A cart's rocker swings by about 1° each way on a fixed pin of 59.97 mm diameter, and a bearing at each end of its boss is to be designed, 200 a year. The boss is 190 mm long, with a 70 mm bore that is finished to a depth of 62 at both ends. It hangs between two plates 205 mm apart, with a 2 mm steel shim ring, 60 x 75, at each plate; about 0.25 mm of end play should remain per side. The rocker's load is 61 kN across the pin, acting up to 95 mm to either side of the boss's middle, and a few kilonewtons along it. Grease comes from a nipple in the middle, and the floor below is dusty.

Slow, small swings under a high load suit a plain greased bush; balls or rollers would sit in one spot and dent their tracks. The load acts up to 95 mm from the boss's middle, and two bushes 60 mm long have their middles 130 mm apart, so the nearer one bears 61 x 160/130 = 75 kN. That presses with 75 kN / (60 x 60 mm) = 21 MPa, which greased phosphor bronze stands at such slow swings.

The outside is 70.07 mm, a press fit of 0.07 in the boss. Pressing closes the bore by up to as much, so it is turned to 60.25 and still leaves about 0.2 mm on the diameter for grease.

A flange takes the end thrust. On each side 7.5 mm is free between boss and plate; less the shim and the play, 5.25 is left for its thickness. At 90 mm diameter it rests on a ring of the boss about 9 mm wide.

It is turned from bronze tube, with seat and bore finished in one chucking so that they run true. Chamfers of 1 mm help it into the boss and the pin into it.

The part in FreeCAD (millimetres):

```python
"""Pivot bush. The underside of its flange lies on z = 0."""

import FreeCAD as App
import Part
from FreeCAD import Vector

END_PLAY = 0.25
LEAD_IN = 1
SHIM_T = 2
BOSS_L = 190
BUSH_D, BUSH_BORE, BUSH_L, BUSH_FLANGE_D = 70.07, 60.25, 60, 90  # pressed in after welding; the bore closes by the interference
HANGER_GAP = 205
BUSH_FLANGE = (HANGER_GAP - BOSS_L) / 2 - SHIM_T - END_PLAY


def half_section(points):
    """The half section of a turned piece, from (diameter, z)."""
    corners = [Vector(d / 2, 0, z) for d, z in points]
    return Part.Face(Part.makePolygon(corners + corners[:1]))


c = LEAD_IN
bush = half_section([(BUSH_BORE + 2 * c, -BUSH_L), (BUSH_D - 2 * c, -BUSH_L), (BUSH_D, c - BUSH_L), (BUSH_D, 0), (BUSH_FLANGE_D, 0), (BUSH_FLANGE_D, BUSH_FLANGE - c), (BUSH_FLANGE_D - 2 * c, BUSH_FLANGE),
                     (BUSH_BORE + 2 * c, BUSH_FLANGE), (BUSH_BORE, BUSH_FLANGE - c), (BUSH_BORE, c - BUSH_L)]).revolve(Vector(0, 0, 0), Vector(0, 0, 1), 360)

result = bush
Part.show(result)
```
